The arm of a toy rover is driven by a 9 g servo beside a card tower. I need the piece that holds the servo there.

The tower's side is two 0.6 mm card layers, 2.4 mm thick over both, with four 5.5 mm holes on a 13.6 mm square. Use the square's centre on the outer face as datum. The servo is centred on it, long side upright and shaft outward, with the underside of its ears 23 mm out. Its body is 22.5 x 12 mm and reaches 16 mm back from the ears; the ears are 32.4 mm long, with screws 28 mm apart. The lead leaves the upper end 10 mm out from the card, through a boot 4 mm wide. The servo goes in from the rear, lead attached.

Stall torque is 0.16 N m. The factory fits the servo; a child presses the assembly on and pulls it off again. 50,000 a year.

A cup with a flange does both jobs: its floor carries the pegs for the card, and its rim carries the servo's ears 23 mm out. It is injection moulded in ABS with 1.3 mm walls, parted under the flange.

With its lead attached the servo cannot drop straight in, so the rear wall is open from 6 mm off the card outward, about 23.5 mm wide. A gap in the upper end wall, open to the same side, lets the lead slide in with it. The gap runs out through the base so that a plain mould blade can form it.

The flange is 35 mm long and 2 mm thick. Under each ear a boss gives a 1.7 mm pilot hole 8 mm deep for a 2.2 mm tapping screw, and small gussets back the flange.

Four hollow, slit pegs, 5.79 mm across and 4.5 mm long, pass through both card layers. At stall each sees about 160 / (4 x 9.6) = 4.2 N.

CAD program (FreeCAD, mm):

```python
"""Servo holder. A cup with a flange for the servo's ears and four pegs for the tower's side. The servo slides in from the rear, its lead under the upper boss.
The origin is the centre of the four pegs on the card's outer face; z runs out from the card, x points up, and the rear is toward -y."""

import math
import FreeCAD as App
import Part
from FreeCAD import Vector

PITCH = 6.8                      # socket grid
SOCKET_D = 5.7
TIGHT = 0.09
PEG_D = SOCKET_D + TIGHT
PEG_BORE, PEG_SLIT = 3.8, 1.2    # the pegs are hollow and slit, so that they spring
LEAD_IN = 0.3
DRAFT = 1
BOSS_D = 4.6
RIB_T = 1.2
PILOT_D = 1.7                    # for 2.2 tapping screws
HOLDER_W, HOLDER_L, HOLDER_H, HOLDER_WALL, FLANGE_L, FLANGE_T = 20.4, 26.2, 23, 1.3, 35, 2
SERVO_BELOW = 16
SERVO_SCREWS = 14
SERVO_BOSS_L = 6
SERVO_LEAD_Z, BOOT_W, HOLDER_PEG_L = -13, 4, 4.5     # the lead leaves the end under the output
FOOT_L = 3


def span(u0, u1, v0, v1):
    return [(u0, v0), (u1, v0), (u1, v1), (u0, v1)]


def symmetric(half):
    """An outline from its half on +u."""
    return [*half, *[(-u, v) for u, v in reversed(half)]]


SLOPE = math.tan(math.radians(DRAFT))


def slab(outline, y0, y1):
    """An outline (x, z) extruded from y0 to y1."""
    points = [Vector(x, y0, z) for x, z in outline]
    return Part.Face(Part.makePolygon([*points, points[0]])).extrude(Vector(0, y1 - y0, 0))


def rounded_rectangle(length, width, radius, z):
    x, y = length / 2 - radius, width / 2 - radius
    arcs = [Part.makeCircle(radius, Vector(u, v, z), Vector(0, 0, 1), angle, angle + 90)
            for u, v, angle in ((x, y, 0), (-x, y, 90), (-x, -y, 180), (x, -y, 270))]
    edges = []
    for arc, following in zip(arcs, [*arcs[1:], arcs[0]]):
        edges += [arc, Part.makeLine(arc.Vertexes[-1].Point, following.Vertexes[0].Point)]
    return Part.Wire(edges)


def tapered_block(length, width, radius, top, bottom):
    """A rounded block that narrows downward from its top."""
    inset = (top - bottom) * math.tan(math.radians(DRAFT * 0.6))
    return Part.makeLoft([
        rounded_rectangle(length, width, radius, top),
        rounded_rectangle(length - 2 * inset, width - 2 * inset, radius - inset, bottom),
    ], True, True)


def peg(length, slit):
    """Stands on z = 0. It grips over a foot's length; what is longer tapers, and only locates."""
    r, bore, lean, nose = PEG_D / 2, PEG_BORE / 2, length * SLOPE * 0.7, length - LEAD_IN
    pin = Part.makeCylinder(r, FOOT_L + 0.5, Vector(0, 0, -0.5))
    pin = pin.fuse([
        Part.makeCone(r, r - 0.15, nose - FOOT_L, Vector(0, 0, FOOT_L)),
        Part.makeCone(r - 0.15, r - 0.15 - LEAD_IN, LEAD_IN, Vector(0, 0, nose)),
    ])
    pin = pin.cut(Part.makeCone(bore - lean, bore, length - 0.2, Vector(0, 0, 0.2)))
    pin = pin.cut(slab(symmetric([(slit / 2 - lean, 0.2), (slit / 2, length)]), -PEG_D, PEG_D))
    return pin.removeSplitter()


def pegs(places, length, slit=PEG_SLIT):
    one = peg(length, slit).rotated(Vector(0, 0, 0), Vector(1, 0, 0), 180)
    return [one.translated(Vector(x, y, 0)) for x, y in places]


def lead_way():
    """The gap in the holder's end wall for the servo's lead. It is open to the rear, and runs out through the base to be moulded."""
    inside, roof = HOLDER_L / 2 - HOLDER_WALL, HOLDER_H + SERVO_LEAD_Z + 2.5
    sections = []
    for z, x, y in ((0, inside - 0.9, BOOT_W / 2 + 1.2), (roof, inside - 0.25, BOOT_W / 2 + 0.6)):
        points = [Vector(u, v, z) for u, v in span(x, HOLDER_L, -HOLDER_W, y)]
        sections.append(Part.makePolygon([*points, points[0]]))
    return Part.makeLoft(sections, True, True)


neck, feet = HOLDER_H - FLANGE_T, pegs([(a * PITCH, b * PITCH) for a in (-1, 1) for b in (-1, 1)], HOLDER_PEG_L)
sill, gap = HOLDER_H - SERVO_BELOW - 1, lead_way()

holder = tapered_block(HOLDER_L, HOLDER_W, 2.2, neck, 0)
flange = Part.Face(rounded_rectangle(FLANGE_L, HOLDER_W + 0.6, 2, neck)).extrude(Vector(0, 0, FLANGE_T))
holder = holder.fuse(flange)
for s in (-1, 1):
    holder = holder.fuse(Part.makeCone(BOSS_D / 2 - 0.1, BOSS_D / 2, SERVO_BOSS_L,
                                       Vector(s * SERVO_SCREWS, 0, neck - SERVO_BOSS_L)))
for s in (-1, 1):
    y = s * (HOLDER_W / 2 - 3)
    holder = holder.fuse(slab(symmetric([(HOLDER_L / 2 - 0.3, neck - 3), (FLANGE_L / 2 - 0.8, neck)]),
                              y - RIB_T / 2, y + RIB_T / 2))
holder = holder.removeSplitter()

cavity = tapered_block(HOLDER_L - 2 * HOLDER_WALL, HOLDER_W - 2 * HOLDER_WALL, 1, HOLDER_H, HOLDER_WALL)
rear = slab(symmetric([(HOLDER_L / 2 - HOLDER_WALL - 0.15, sill), (HOLDER_L / 2 - HOLDER_WALL + 0.05, HOLDER_H)]),
            0, -HOLDER_W)
pilots = [Part.makeCylinder(PILOT_D / 2, FLANGE_T + SERVO_BOSS_L, Vector(s * SERVO_SCREWS, 0, neck - SERVO_BOSS_L))
          for s in (-1, 1)]
for tool in (cavity, rear, gap, *pilots):
    holder = holder.cut(tool)

result = holder.fuse(feet).removeSplitter()
Part.show(result)
```
